- Holds the driven end of a ball screw in every direction and stops the carriage.
- Datum: carriage-side face x = 0, motor side positive; centre y = 0; body's underside z = 0.
- Two angular contact bearings 10 x 22 x 6, back to back, at z 43.5. The screw's shoulder is at x = 0 and the locknut draws up at x = 13. A spacer between the inner rings is ground to suit.
- Body: seat at z 12.5, 28.1 wide, with its datum flank at y = -14; walls 32 apart, up to z 45. M4 threads at x 17.5 and 29, y ±10.
- Motor plate at x = 44, located from this part by 4 mm dowels at (y, z) = (±10, 17.5).
- Optional cover, inside half-width: 21.5 up to z 53, 18.5 at the neck, 19.5 from z 58 to its roof at 61.
- Stall: 1.02 kN either way along the screw. 1,000 a year.

Two 6 mm bearings in 13 mm leave 1 mm between them, and I use it as a web for the outer rings. One cutter finishes both its faces. The web is then measured and its spacer ground to match, so the pair keeps its own preload. The web's 19.5 mm hole keeps it off the inner rings.

The block is milled from 6061-T6 bar. Both 22.01 mm seats, sole, flanks and dowel holes are cut in one clamping, because the motor's alignment depends on them.

The upright is 10 mm thick, with a 3 mm boss for the second bearing. A stall bends it at the top of the foot: 1,018 N × 21 mm / (28 × 10² / 6) = 46 MPa. The foot is 10 mm thick and runs the full 44 mm, so it butts on the motor plate. Tipping at a stall, 1,018 × 31 mm, puts about 450 N on the most loaded M4 screw. Above the walls the block widens to 43 mm and takes the cover's shape.

The part in CadQuery (millimetres):

```python
"""Bearing block."""

import math
import cadquery as cq

axis_z = 43.5
stroke, overtravel = 200, 0.5
carriage_len = 60
bay = stroke + carriage_len + 2 * overtravel  # from the body's far end to this block
gap = 0.6  # block to the tops of the body's walls
lead_in, edge_break = 0.5, 0.3
M4 = 4
metric = {M4: (0.7, 4.5)}
body_len = 305
wall_top = 45
dowel_d = 4
dowel_depth = 7
dowel_seat_d = dowel_d - 0.02
dowel_drill_d, dowel_drill_depth = 3.8, dowel_depth + 1
seat_z = 12.5
crown_z, crown_y, neck_y, shoulder_z, shoulder_y, cove_r = 61, 19.5, 18.5, 53, 21.5, 2.2
bearing_d = 22
bearing_w = 6
abutment_d = 19.5  # the shoulders touch the outer rings only
fixed_seat_d = bearing_d + 0.01
web_t = 1
block_t, block_w = 10, 28
boss_d, boss_h = 25.5, 2 * bearing_w + web_t - block_t
foot_len = body_len - bay  # the foot butts on the motor plate, which backs it when the carriage meets either stop
foot_t, foot_xs, foot_y = 10, (17.5, 29), 10
motor_dowels = [(way * foot_y, seat_z + foot_t / 2) for way in (-1, 1)]  # in the foot's end: they put the motor's pilot on the bearings' axis


def both_sides(half):
    """The corners of a symmetric outline, from those of its right half, bottom to top."""
    return [*half, *[(-u, *rest) for u, *rest in reversed(half)]]


def turned(profile):
    """A solid of revolution about the bearings' axis, through corners (x, diameter)."""
    return (
        cq.Workplane("XY", origin=(0, 0, axis_z))
        .polyline([(x, d / 2) for x, d in profile])
        .close()
        .revolve(360, (0, 0), (1, 0))
    )


def dowel_seat():
    """A blind reamed hole down from z = 0, with the drill's run-on and point."""
    core, r = dowel_drill_d / 2, dowel_seat_d / 2
    return (
        cq.Workplane("XZ")
        .polyline([
            (0, 0), (0, -dowel_drill_depth - 0.36 * core), (core, -dowel_drill_depth), (core, -dowel_depth),
            (r, -dowel_depth), (r, -edge_break), (r + edge_break, 0),
        ])
        .close()
        .revolve(360, (0, 0), (0, 1))
    )


def cover_seat():
    """Right half of the beaded outline that the cover slides onto, from the shoulder up."""
    return [(shoulder_y, shoulder_z, 0.7), (neck_y, shoulder_z, cove_r), (neck_y, crown_z - 4.5, cove_r), (crown_y, crown_z - 3, 1), (crown_y, crown_z, 2)]


def block_outline():
    """Corners (y, z) or (y, z, radius) of the block."""
    under = wall_top + gap
    return both_sides([(block_w / 2, seat_z), (block_w / 2, under, cove_r), (shoulder_y, under), *cover_seat()])


end, seat = block_t + boss_h, fixed_seat_d
corners = block_outline()
block = cq.Workplane("YZ").polyline([c[:2] for c in corners]).close().extrude(block_t)
for r in sorted({c[2] for c in corners if len(c) == 3}):
    spots = [c[:2] for c in corners if c[2:] == (r,)]
    block = (
        block.edges("|X")
        .filter(lambda e: any(math.dist((e.Center().y, e.Center().z), spot) < 1e-4 for spot in spots))
        .fillet(r)
    )

foot = cq.Workplane("XY", origin=(0, 0, seat_z)).box(foot_len, block_w, foot_t, centered=(False, True, False))
boss = cq.Workplane("YZ", origin=(0, 0, axis_z)).circle(boss_d / 2).extrude(end)
block = block.union(foot).union(boss)

# a seat for a bearing on each side of the web
block = block.cut(turned([
    (0, 0), (0, seat + 2 * lead_in), (lead_in, seat), (bearing_w, seat), (bearing_w, abutment_d), (bearing_w + web_t, abutment_d),
    (bearing_w + web_t, seat), (end - lead_in, seat), (end, seat + 2 * lead_in), (end, 0),
]))

foot_holes = (
    cq.Workplane("XY", origin=(0, 0, seat_z))
    .pushPoints([(x, way * foot_y) for x in foot_xs for way in (-1, 1)])
    .circle(metric[M4][1] / 2)
    .extrude(foot_t)
)
block = block.cut(foot_holes)

for y, z in motor_dowels:
    block = block.cut(dowel_seat().rotate((0, 0, 0), (0, 1, 0), 90).translate((foot_len, y, z)))

result = block
```
